Three slim uprights fill the middle of a 1:12 chair back, between the seat and the crest rail; one design serves all three places, 60,000 a year.

Lengths run along the spindle from the seat's top face. Below that face is a blind 2.8 mm hole, whose 118° drill cone starts 3.6 mm down and must stop the spindle. The rail's lower edge is 33.2 mm up at the middle place and 33.3 mm at the outer two, where it lies 4.5° off square. The rail has blind 2.4 mm holes with their cones starting at 37 mm. Other uprights set the rail's height, so these must never hold it up.

Each takes 1 N from a push on the back, 46 mm above the seat. They should look like those of a traditional kitchen chair. White paint, indoor use.

The neck at the seat is the critical place: 1 N × 46 mm on a 2.75 mm section is 46 / 2.04 = 23 MPa. Maple takes roughly 100 in bending, so I turn the spindle from 6 mm maple dowel with the grain along it.

That neck runs on into the seat at the same diameter, with no shoulder to cut. The spindle stops on the floor of its hole, 3.8 mm down, where the 0.25 mm chamfer meets the drill's cone.

The upper end must not bottom. Its 2.35 mm tenon ends at 37 mm, just where the cone starts, so the chamfer still has 0.17 mm to go. The 2.9 mm shoulder at 33.1 mm stays just below the rail in all three places.

In between, a long swell of 4.4 mm between two beads gives the turned look. Groove roots have a 0.3 mm radius for the lathe tool. The thicker tenon can't enter the rail, so no spindle is fitted upside down.

The part in FreeCAD (millimetres):

```python
"""Back spindle."""

import FreeCAD as App
import Part
from FreeCAD import Vector

PLAY = 0.05  # glue gap on the diameter of every turned tenon
LEAD_IN = 0.25  # chamfer on every end that enters a socket
SEAT_SOCKET = 2.8  # hole in the seat
RAIL_SOCKET = 2.4  # hole in the crest rail
GROOVE_R = 0.3  # root of the grooves between beads
GROOVE = True  # marks a hollow that has this root
UPRIGHT_TOP = 37
UPRIGHT_FOOT = -3.8
SPINDLE = [(0.5, SEAT_SOCKET - PLAY), (5.6, 3.2, GROOVE), (7.2, 4.3), (8.8, 3.3, GROOVE), (18, 4.4), (25, 3.5, GROOVE), (26.6, 4.6),
           (28.4, 3.3, GROOVE), (33.1, 2.9)]


def upright_arc(tip, turn):
    """An arc between two points, parallel to the axis at the tip."""
    chord = turn - tip
    radius = chord.Length ** 2 / (2 * chord.x)
    centre = tip + Vector(radius, 0, 0)
    middle = centre + ((tip - centre) + (turn - centre)).normalize() * abs(radius)
    return Part.Arc(tip, middle, turn).toShape()


def waves(rows):
    """A line up through crests and hollows (height, width), from each to the next by two tangent arcs."""
    turns = []
    for pair in zip(rows, rows[1:]):
        low, high = sorted(pair, key=lambda row: row[1])
        a, b = Vector(low[1] / 2, 0, low[0]), Vector(high[1] / 2, 0, high[0])
        both_radii = (b - a).Length ** 2 / (2 * (b.x - a.x))
        turns.append(a + (b - a) * (GROOVE_R / both_radii if len(low) > 2 else 0.5))

    edges = []
    for i, row in enumerate(rows):
        tip = Vector(row[1] / 2, 0, row[0])
        ends = turns[max(i - 1, 0):i + 1]  # the turns below and above this row
        if len(row) > 2 and len(ends) == 2 and all(turn.x > tip.x for turn in ends):
            edges.append(Part.Arc(ends[0], tip, ends[1]).toShape())  # a groove's root is one arc
        else:
            edges += [upright_arc(tip, turn) for turn in ends]
    return edges


# The lower tenon is the thicker, so that no upright goes in upside down.
foot_r = (SEAT_SOCKET - PLAY) / 2
top_r = (RAIL_SOCKET - PLAY) / 2

foot = Part.makePolygon([
    Vector(0, 0, UPRIGHT_FOOT),
    Vector(foot_r - LEAD_IN, 0, UPRIGHT_FOOT),
    Vector(foot_r, 0, UPRIGHT_FOOT + LEAD_IN),
    Vector(foot_r, 0, SPINDLE[0][0]),
])
top = Part.makePolygon([
    Vector(SPINDLE[-1][1] / 2, 0, SPINDLE[-1][0]),
    Vector(top_r, 0, SPINDLE[-1][0]),  # square shoulder
    Vector(top_r, 0, UPRIGHT_TOP - LEAD_IN),
    Vector(top_r - LEAD_IN, 0, UPRIGHT_TOP),
    Vector(0, 0, UPRIGHT_TOP),
    Vector(0, 0, UPRIGHT_FOOT),
])
half_section = Part.Face(Part.Wire(foot.Edges + waves(SPINDLE) + top.Edges))

result = half_section.revolve(Vector(0, 0, 0), Vector(0, 0, 1), 360)
Part.show(result)
```
